- Block on the front of a plastics granulator. It carries the screw that locks the hinged door, and stops the door from swinging until it has been lifted; the full lift is 25 mm.
- Datum: the screw's axis on the cabinet's front face; x right, z up, in mm.
- Screw: M10 x 0.75, 60 long under a 30 mm head. Its tip must reach 40 behind the face.
- Base: two M8 threads at x 11 and 173, z 49, starting 2 behind the face.
- Hinge: upright axis at x -21, 8 behind the face. A cleat of 20 mm radius turns on it; its top is at z 10, or 35 with the door lifted. With the door shut, a tongue on the cleat, 3 to 13 behind the face, reaches to x 11. With the door also down, the screw passes through a 12 mm hole in this tongue, and so locks the door.
- Door skin: flush with the face. Its lower edge is at z 44 left of x -83, and at z 72 from there to the hinge. It swings forward 108 degrees.
- Load: 500 N upward on the screw, from someone heaving at the locked door.
- Indoors, plastic dust, bare hands. 150 a year.

The block has to hold a long screw, leave room for a turning cleat and bar the door, all in one piece. I cut it by laser from 20 mm S235 and finish it on the mill. 20 mm is what the screw needs: 60 under the head less 40 behind the face.

The left arm ends at x -81, 2 mm from the step in the door's skin. If the door is swung without lifting, the skin's corner hits that end within 10 degrees. Lifted, the skin's edge is at z 69 and passes 6 mm above the arm's top at z 63.

A round pocket of 21 mm radius gives the cleat about 1 mm and leaves 7 mm of metal in front. A 10 mm deep notch runs on from it to the top edge. The lobe reaches about 15 mm to the left of the screw and below it, as far as its head. Counterbores 8 deep sink the M8 heads flush, and the edges are broken 0.3 for hands.

CAD program (build123d, mm):

```python
"""Door catch, in the cabinet's coordinates: the screw's axis meets the front face at x 251, y 0, z 100; y runs to the rear."""

from build123d import *

UP = (0, 0, 1)
RIGHT = (1, 0, 0)
FRONT = (0, -1, 0)
BACK = (0, 1, 0)
SIDES = (-1, 1)
CUT = Mode.SUBTRACT
CLEAR = {4: 4.5, 5: 5.5, 6: 6.6, 8: 9, 10: 11, 12: 13.5, 16: 17.5}  # ISO 273 clearance holes
SINK = {8: 15, 16: 26}  # DIN 974 counterbores


def at(x, y, z, way=UP):
    """A place on a face, its z axis pointing out of the work."""
    return Location(Plane((x, y, z), x_dir=Vector(BACK).cross(Vector(way)) if way[0] or way[2] else RIGHT, z_dir=way))


def raised(places, by):
    return [place * Pos(0, 0, by) for place in places]


def outline(points):
    """A sketch through corners (u, v) or (u, v, radius)."""
    with BuildSketch(mode=Mode.PRIVATE) as sketch:
        Polygon(*[p[:2] for p in points], align=None)
        for u, v, radius in (p for p in points if len(p) == 3):
            fillet(sketch.vertices().sort_by_distance((u, v, 0))[0], radius)
    return sketch.sketch


def disc(d, centre=(0, 0), bore=0):
    with BuildSketch(mode=Mode.PRIVATE) as sketch:
        with Locations(centre):
            Circle(d / 2)
            if bore:
                Circle(bore / 2, mode=CUT)
    return sketch.sketch


def extrude_y(sketch, y0, y1, mode=Mode.ADD):
    """A sketch in (x, z), from y0 to y1."""
    extrude(Plane.XZ.offset(-y0) * sketch, y1 - y0, dir=BACK, mode=mode)


def extrude_z(sketch, z0, z1, mode=Mode.ADD):
    """A sketch in (x, y), from z0 to z1."""
    extrude(Plane.XY.offset(z0) * sketch, z1 - z0, dir=UP, mode=mode)


def block(x0, x1, y0, y1, z0, z1, mode=Mode.ADD):
    with Locations(((x0 + x1) / 2, (y0 + y1) / 2, (z0 + z1) / 2)):
        Box(abs(x1 - x0), abs(y1 - y0), abs(z1 - z0), mode=mode)


def drill(places, d, depth, pointed=False):
    with Locations(*places):
        Cylinder(d / 2, depth, align=(Align.CENTER, Align.CENTER, Align.MAX), mode=CUT)
        if pointed:
            with Locations((0, 0, -depth)):
                Cone(0, d / 2, 0.3 * d, align=(Align.CENTER, Align.CENTER, Align.MAX), mode=CUT)


SHEET = 2
EDGE_BREAK = 0.3  # for bare hands
UNDER = 135
BRACKET_X = 343
COVER_SCREW_HALF = 81
DOOR_NOTCH = (168, 172)
DOOR_PIVOT = (230, 8)
CATCH_THICK, CATCH_SCREW_Z, CATCH_SINK, CATCH_NOTCH_X, CATCH_NOTCH = 20, 149, 8, (210, 234), 10
INTERLOCK_X = 251
INTERLOCK_Z = 100
CLEAT_R = 20
CATCH_POCKET, CATCH_POCKET_Z = 2 * CLEAT_R + 2, UNDER + 2  # room for the lifted cleat
CATCH_SCREWS = [at(BRACKET_X + k * COVER_SCREW_HALF, CATCH_SINK - CATCH_THICK, CATCH_SCREW_Z, FRONT) for k in SIDES]


def break_edges(part, size, thick=SHEET):
    """Chamfers the outline, windows and slots of sheet or plate on both faces; 0 leaves them as cut."""
    cut, skin = [], set()
    for face in part.faces():
        lengths = [round(edge.length, 3) for edge in face.edges()]
        if thick in lengths and face.area < thick * sum(lengths) / 2:
            cut += face.edges()
        else:
            skin.update(face.edges())
    if size:
        chamfer([edge for edge in cut if edge in skin and not edge.is_closed], size)


def catch_outline():
    return outline([(170, 163, 2), (170, 119, 2), (234, 119, 4), (238, 84, 12), (268, 86, 12), (310, 103, 20), (441, 120, 12), (441, 163, 4)])


edge_break = EDGE_BREAK

with BuildPart() as part:
    extrude_y(catch_outline(), -CATCH_THICK, 0)
    break_edges(part, edge_break, CATCH_THICK)
    extrude_z(disc(CATCH_POCKET, DOOR_PIVOT), 0, CATCH_POCKET_Z, CUT)
    block(*CATCH_NOTCH_X, -CATCH_NOTCH, 0, 0, DOOR_NOTCH[1], CUT)
    drill([at(INTERLOCK_X, -CATCH_THICK, INTERLOCK_Z, FRONT)], 10, CATCH_THICK)
    drill(CATCH_SCREWS, CLEAR[8], CATCH_THICK)
    drill(raised(CATCH_SCREWS, CATCH_SINK), SINK[8], CATCH_SINK)
    if edge_break:
        chamfer(part.edges(Select.LAST).filter_by(GeomType.CIRCLE).group_by(Axis.Y)[0], edge_break)

result = part.part
```
